Four of these hold the main deck of a wheeled serving robot above its bottom plate; everything higher stands on that deck.

- They stand at x = ±100, y = ±130 mm from the robot's axis.
- The gap between plate and deck is 217 mm, and must be equal at all four.
- The bottom plate is 7.9 mm thick and the deck 3 mm. Both have 9 mm holes for M8 x 20 screws.
- About 40 kg rests on the deck. Allow 80 N m for a push at the shoulders, the moment about the floor at which the robot tips.
- The deck comes off for major repairs.
- Quantity: 600 a year.

First the load on one pillar. The 40 kg gives about 100 N each. The 80 N m across a 200 mm spacing adds 200 N on one side and lifts the other by the same. That makes 300 N at most, under 2 MPa in any sensible bar. The push also bends the pillars. At the shoulders, 955 mm above the floor, 80 N m is 84 N, or 21 N on each pillar. Over the full 217 mm that is 4.6 N m at the foot, 7 MPa in a 19 mm bar. Steel bears many times that, so the joints set the size.

I take 19 mm round bar. It leaves 5.5 mm of steel round an M8 thread and a broad face for plate and deck to clamp on. Free-cutting steel suits the work, which is only facing, drilling and tapping, 600 times a year. Zinc plating protects it.

Both ends are faced to 217 mm, so the four lengths match and the deck sits level. The threads are 22 mm deep. The screw reaches 12 mm into the lower end and 17 mm into the upper one, and cannot bottom in either. Both ends are alike, so a pillar cannot be fitted upside down. The edges have 0.5 mm chamfers.

The part in CadQuery (millimetres):

```python
"""Lower pillar."""

import cadquery as cq

PILLAR_D = 19.05
LOW_PILLAR = 217


def pillar(d, length, thread, depth):
    """Bar, faced to length and tapped at both ends."""
    bar = cq.Workplane("XY").circle(d / 2).extrude(length).faces("<Z or >Z").edges().chamfer(0.5)
    taps = (
        cq.Workplane("XY")
        .circle(thread / 2)
        .extrude(depth)
        .union(cq.Workplane("XY", origin=(0, 0, length - depth)).circle(thread / 2).extrude(depth))
    )
    return bar.cut(taps)


PILLAR_TAP = 22


def make_lower_pillar():
    return pillar(PILLAR_D, LOW_PILLAR, 8, PILLAR_TAP)


result = make_lower_pillar()
```
